Between the joint shaft of a balancing machine and the arbor that carries the workpiece there is a gap of 85 mm, which this part bridges while passing 67 N m at up to 1,098 r/min. The joint shaft's 90 mm flange is the datum, with a 47 g6 spigot that reaches 2.5 mm in and four M8 screws on a 74.5 mm circle that reach 8 mm in. The arbor's 70 mm tail begins at 85 mm and ends at a 92 mm shoulder at 190 mm, and at 135 mm it has two opposite round seats, 8.2 mm across and 7 mm deep; over the first 20 mm a guard leaves 126 mm free across between its walls, with a rubber seal on one of them that comes to 60 mm from the axis, the air carries metal dust, and 30 are built a year.

Any error between the two seats would make the joint shaft run out and disturb the measurement, so the sleeve is one turned piece of C45 with ground seats.

The 70 mm bore is 108 mm deep and the arbor's tail only 105 mm long. The sleeve therefore seats on the arbor's shoulder, with 3 mm free at the tail's end. From there a 47 mm bore runs straight through to the joint, where it also takes the spigot.

An outside diameter of 100 mm leaves 15 mm of wall round the tail. Two M8 screws are threaded through it into the arbor's seats and drive it. Each is sheared by 67,000 / 70 = 960 N, or 29 MPa on a core of 32.8 mm². Towards the shoulder the outside tapers to 92 mm and ends flush with the arbor. The joint's screws get threads 14 mm deep.

The part in build123d (millimetres):

```python
"""Drive sleeve."""

import math
from build123d import *

X = (1, 0, 0)
Y = (0, 1, 0)
Z = (0, 0, 1)
NX = (-1, 0, 0)
CUT = Mode.SUBTRACT
PITCH = {3: 0.5, 4: 0.7, 5: 0.8, 6: 1, 8: 1.25, 10: 1.5, 12: 1.75, 16: 2, 20: 2.5}
TAP_DRILL = {3: 2.5, 4: 3.3, 5: 4.2, 6: 5, 8: 6.8, 10: 8.5, 12: 10.2, 16: 14}
JOINT_SPIGOT = 47
JOINT_PCD = 74.5
SLEEVE_X = 800
ARBOR_X = 885
JOURNAL_D = 70
ARBOR_D = 92
SLEEVE_D = 100
SLEEVE_END = 990
SLEEVE_SCREW_X = 935
SLEEVE_FLOOR = ARBOR_X - SLEEVE_X - 3


def on(at, way=Z, x_dir=None):
    """A place whose z points along way."""
    return Plane(origin=at, z_dir=way, x_dir=x_dir or (Y if way in (X, NX) else X)).location


def circle_of(pcd, count, z=0, start=0):
    return [(pcd / 2 * math.cos(a), pcd / 2 * math.sin(a), z) for a in (math.radians(start + 360 * k / count) for k in range(count))]


def boss(points, way, d, length, mode=Mode.ADD):
    with Locations(*[on(p, way) for p in points]):
        Cylinder(d / 2, length, align=(Align.CENTER, Align.CENTER, Align.MIN), mode=mode)


def drill(points, way, d, depth):
    boss(points, way, d, depth, CUT)


def tapped(points, way, d, depth):
    """Blind threads; the tap drill runs three pitches deeper."""
    drill(points, way, d, depth)
    drill(points, way, TAP_DRILL[d], depth + 3 * PITCH[d])


def turned(profile, mode=Mode.ADD, corner=chamfer):
    """Revolves a closed profile of (diameter, z) about z; a third size breaks that corner."""
    with BuildSketch(Plane.XZ) as half:
        with BuildLine():
            Polyline([(p[0] / 2, p[1]) for p in profile], close=True)
        make_face()
        for d, z, size in (p for p in profile if len(p) == 3 and p[2]):
            corner(half.vertices().sort_by_distance((d / 2, z, 0))[0], size)
    revolve(half.sketch, Axis.Z, mode=mode)


length = SLEEVE_END - SLEEVE_X
with BuildPart() as sleeve:
    turned([(JOINT_SPIGOT, 0, 0.5), (SLEEVE_D, 0, 1), (SLEEVE_D, length - 14), (ARBOR_D, length), (JOURNAL_D + 2, length), (JOURNAL_D, length - 2),
            (JOURNAL_D, SLEEVE_FLOOR), (JOINT_SPIGOT, SLEEVE_FLOOR)])
    tapped(circle_of(JOINT_PCD, 4, 0, 45), Z, 8, 14)
    drill([(-SLEEVE_D, 0, SLEEVE_SCREW_X - SLEEVE_X)], X, 8, 2 * SLEEVE_D)

result = sleeve.part
```
